A mower's cutting deck hangs on four swinging cranks; this one serves a rear corner. Seen from the side, with the pivot as datum and the arm level, the deck's pin is 150 mm to the rear. A tie rod from the front crank is bolted 5.3 mm ahead and 37.6 mm below, with its middle 12 mm out from the crank's outer face. The crank swings 26° each way. It is fixed on a bushed hub of 34 mm outside diameter. The deck's pin is a shoulder screw with 13 mm of M8 thread, which also takes a 4 mm jam nut; the tie bolt is M8 and reaches in 7 mm. Hitting a stump can put 5 kN in the tie rod, and on a bank the deck pushes sideways on the pin with 170 N. Grass and water are always present. 600 a year.

Both screws thread straight into the crank, so thickness comes first: 8 mm of S355 gives M8 a full diameter of thread and leaves room for the jam nut on a 13 mm screw.

The outline is two tapered arms, from 25 mm radius round the hub to 14 mm at the deck's pin and 12 mm at the tie bolt. A stump's 5 kN on the 38 mm lever is 190 Nm. About 25 mm out from the pivot the arm is some 46 mm wide and sees about 56 MPa. The short lever fares worse: the tie rod pulls 16 mm off the middle of the plate and twists it by 80 Nm. At 30 mm from the pivot the lever is 31 mm wide, and the twist makes about 142 MPa of shear there, the pull itself another 30 MPa. S235 yields at about 136 MPa in shear, so a stump would leave a lever of it twisted; the crank is therefore cut from S355, which yields at about 205 MPa and carries the 172 MPa. The 170 N side push bends the long arm across its thickness to about 43 MPa. The flat blank is laser cut, with a 34.3 mm hole for the hub, which is welded in. The two M8 holes are tapped afterwards, and masked when it is powder coated.

CAD program (OpenSCAD, mm):

```openscad
// Rear crank.

$fn = 96;

ARM = 150;
TIE_LEVER = 38;
LEVER_LEAN = -8;
CRANK_T = 8;  // S355, as a stump's pull would twist the tie lever in S235
CRANK_HUB_D = 34;

eps = 0.01;

// In the side view: from upright, toward the front.
function leaning(length, degrees) = [length * sin(degrees), length * cos(degrees)];

// A band round wheels [u, v, radius].
module band(wheels) {
    hull()
        for (w = wheels)
            translate([w[0], w[1]])
                circle(r = w[2]);
}

// A flat piece that stands in the side view, about y = 0, with holes [x, z, diameter].
module plate(t, holes = []) {
    rotate([90, 0, 0])
        difference() {
            linear_extrude(height = t, center = true)
                children();
            for (h = holes)
                translate([h[0], h[1], 0])
                    cylinder(d = h[2], h = t + 2 * eps, center = true);
        }
}

module crank() {
    ends = [
        [leaning(ARM, -90), 14],
        [leaning(-TIE_LEVER, LEVER_LEAN), 12]
    ];
    holes = [
        [0, 0, CRANK_HUB_D + 0.3],
        for (e = ends) [e[0][0], e[0][1], 8]  // two holes M8
    ];
    plate(CRANK_T, holes)
        union() {
            for (e = ends)
                band([[0, 0, CRANK_HUB_D / 2 + 8], [e[0][0], e[0][1], e[1]]]);
        }
}

crank();
```
